Two toothed belts, one near the floor and one near the top of a frame, must pull a tall column along without racking it. This upright shaft ties them together. Heights are from the floor.

- Three bearing units, bore 35, at 330, 1000 and 1660.
- Two pulleys, bore 35, belt centres at 253 and 1747, each held by an Ø8 cross pin, at 293 and 1707. Pitch diameter 76.4.
- The drive enters from above through a coupling, bore 35, that starts at 1807, with its Ø8 cross pin at 1822. The reducer's shaft fills the coupling from 1846 up.
- A beam lies below, top at 200.
- Peak torque 134 Nm, half of it going to the lower belt. The lower belt may lag the upper by 0.5 mm at most.
- Sixty machines a year, one shaft in each.

All the bores are 35, so a plain ground bar of that size runs from end to end with no turned steps. The question is twist. Half the torque, 67 Nm, travels 1,414 mm between the pulleys' pins and winds the bar by 0.0080 rad. At the pulley's 38.2 mm radius that is 0.31 mm of lag, inside the limit.

I use C45 and saw it to 1,625 mm, from 213 to 1838. That clears the beam by 13 and ends 8 short of the reducer's shaft. The only machining is three cross holes, drilled and reamed to 8 mm at 80, 1,494 and 1,609 from the lower end. Pins can't creep under reversing torque as a set screw can. The coupling pin sees 134 / 0.035 = 3.8 kN in each shear plane, or 76 MPa.

The part in CadQuery (millimetres):

```python
"""X shaft, upright along Z; z = 0 is its lower end, 213 above the floor."""

import cadquery as cq

BELT_LIFT = 53
FRAME_H = 1900
TOP_BEAM_H = 100
LOW_BEAM_H = 200
BEAM_UNDER = FRAME_H - TOP_BEAM_H
SHAFT_D = 35
SHAFT_Z = (213, 1838)
X_BELT_Z = (LOW_BEAM_H + BELT_LIFT, BEAM_UNDER - BELT_LIFT)
PIN_D, PULLEY_PIN_AT, COUPLING_PIN_Z = 8, 40, 1822


def make_x_shaft():
    heights = X_BELT_Z[0] + PULLEY_PIN_AT, X_BELT_Z[1] - PULLEY_PIN_AT, COUPLING_PIN_Z
    pins = (
        cq.Workplane("YZ")
        .pushPoints([(0, z - SHAFT_Z[0]) for z in heights])
        .circle(PIN_D / 2)
        .extrude(SHAFT_D, both=True)
    )
    return cq.Workplane("XY").circle(SHAFT_D / 2).extrude(SHAFT_Z[1] - SHAFT_Z[0]).cut(pins)


result = make_x_shaft()
```
